This gear takes motion from inside a toy's gearbox to a ring below its floor, and so turns the body: one body turn for 7.4 of the drive shaft. Heights are from the floor's underside. The shaft's pinion has 18 teeth of module 0.5, at 2.0 to 5.6 mm. The fixed ring has 37 internal teeth of module 1.0 with a profile shift of +0.3, lies from 0 down to −2.6 mm on a deck, and is centred on the shaft. The gear's own axis is 13.5 mm from the shaft. It can run in a 12.76 mm hole in the 1.8 mm floor and in a 2.15 mm hole in the cover, at 24.8 to 26.4 mm. It is put in from above. The ring slips at 0.2 N·m. Pinion and ring are acetal; 200,000 a year.

The centre distance settles both gears: 2 × 13.5 / 0.5 − 18 = 36 teeth above, and 37 − 2 × 13.5 / 1.0 = 10 teeth below. Together they give 2 × 3.7 = 7.4.

One PA6 moulding carries both, since PA6 runs well against acetal. Between them a 12.6 mm hub turns in the floor. It is wider than the planet, which measures 12.4 mm over its teeth, so the whole gear drops in from above. A long spindle with a 2 mm tip reaches the cover and keeps the gear upright; the thin floor alone could not.

When the ring slips, a planet tooth carries 200 / 18.5 = 10.8 N. Over 2.2 mm of shared width that is about 10.8 / (2.2 × 1.0 × 0.25) = 20 MPa, which PA6 takes for short spells. The wheel is cored from above and the planet from below, to keep the walls even.

CAD program (build123d, mm):

```python
"""Waist wheel. Under the gearbox's floor its planet runs in the fixed ring, and turns the body round.

The gear's own axis is z, and the floor's underside lies at z = 59.2."""

from math import acos, cos, degrees, pi, radians, sin, tan
from build123d import *

DRAFT = 1.0
FINE_DRAFT = 0.6
LEAD_IN = 0.3
PIN_D = 2.0
MODULE = 0.5
SHIFT = 0.3
BACKLASH = 0.12
WAIST_TEETH = (18, 36)
PLANET_TEETH = 10
RACE_MODULE = 1.0
WAIST_HUB = 12.6
COVER_Z = 84.0
WAIST_Z = (61.2, 64.8)
SPINDLE_TOP = 85.5
PLANET_Z = (57.0, 59.5)
Z = Vector(0, 0, 1)
ADD = Mode.ADD
CUT = Mode.SUBTRACT
ON_BASE = (Align.CENTER, Align.CENTER, Align.MIN)


def polar(r, angle, z=0):
    return Vector(r * cos(radians(angle)), r * sin(radians(angle)), z)


def slope(angle):
    return tan(radians(angle))


def rod(at, way, d, length, draft=0.0, mode=ADD):
    """A peg, boss or hole that starts with diameter d and narrows by its draft."""
    with Locations(Plane(origin=at, z_dir=way)):
        if draft:
            Cone(d / 2, d / 2 - length * slope(draft), length, align=ON_BASE, mode=mode)
        else:
            Cylinder(d / 2, length, align=ON_BASE, mode=mode)


def peg(at, way, d, length, draft=0.0):
    """A peg or journal with a chamfered tip."""
    long = length - LEAD_IN
    rod(at, way, d, long, draft)
    rod(Vector(at) + way * long, way, d - 2 * long * slope(draft), LEAD_IN, 45)


def outline(points, plane=Plane.XY, corner=0.0):
    if sum(a[0] * b[1] - b[0] * a[1] for a, b in zip(points, [*points[1:], points[0]])) < 0:
        points = points[::-1]
    with BuildSketch(plane) as sketch:
        Polygon(*points, align=None)
        if corner:
            fillet(sketch.vertices(), corner)
    return sketch.sketch


def turned(points, mode=ADD, arc=360):
    """A body of revolution about z through (r, z)."""
    revolve(outline(points, Plane.XZ), Axis.Z, arc, mode=mode)


def teeth(count, shift, z, turn=0.0, module=MODULE, inside=False):
    """Involute outline, 20 degrees, with a tooth at the angle turn; inside: the room within an internal gear, with a gap there."""
    pitch, angle, (above, below, backlash) = module * count / 2, radians(20), (1.15, 0.75, -BACKLASH) if inside else (0.9, 1.1, BACKLASH)
    base, tip, root = pitch * cos(angle), pitch + module * (above + shift), pitch - module * (below - shift)

    def half(r):
        roll = acos(min(base / r, 1))
        return degrees(module * (pi / 2 + 2 * shift * tan(angle) - backlash) / (2 * pitch) + tan(angle) - angle - tan(roll) + roll)

    start = max(base, root)
    radii = [start + (tip - start) * share for share in (0, 0.25, 0.6, 1)]
    edges = []
    for k in range(count):
        at, step = turn + 360 * k / count, 360 / count
        edges += [Edge.make_spline([polar(r, at + side * half(r), z) for r in radii]) for side in (-1, 1)]
        edges.append(Edge.make_line(polar(tip, at - half(tip), z), polar(tip, at + half(tip), z)))
        gap = [(start, at + half(start)), (root, at + half(start)), (root, at + step - half(start)), (start, at + step - half(start))]
        edges += [Edge.make_line(polar(*a, z), polar(*b, z)) for a, b in zip(gap, gap[1:]) if a != b]
    return Face(Wire(edges))


foot, top = PLANET_Z
with BuildPart() as wheel:
    extrude(teeth(WAIST_TEETH[1], 0, WAIST_Z[0]), WAIST_Z[1] - WAIST_Z[0], dir=Z)
    rod((0, 0, WAIST_Z[0]), -Z, WAIST_HUB, WAIST_Z[0] - top, FINE_DRAFT)
    extrude(teeth(PLANET_TEETH, SHIFT, foot, module=RACE_MODULE), top - foot, dir=Z)
    turned([(1.7, WAIST_Z[1]), (1.8, WAIST_Z[0]), (4.2, WAIST_Z[0]), (4.3, WAIST_Z[0] + 1.6), (6.8, WAIST_Z[0] + 1.6), (6.9, WAIST_Z[1])],
           mode=CUT)
    rod((0, 0, foot), Z, 4.6, top - foot, DRAFT, mode=CUT)
    rod((0, 0, WAIST_Z[1]), Z, 3.4, COVER_Z - 0.3 - WAIST_Z[1], FINE_DRAFT)
    peg((0, 0, COVER_Z - 0.3), Z, PIN_D, SPINDLE_TOP - COVER_Z + 0.3)

result = wheel.part
```
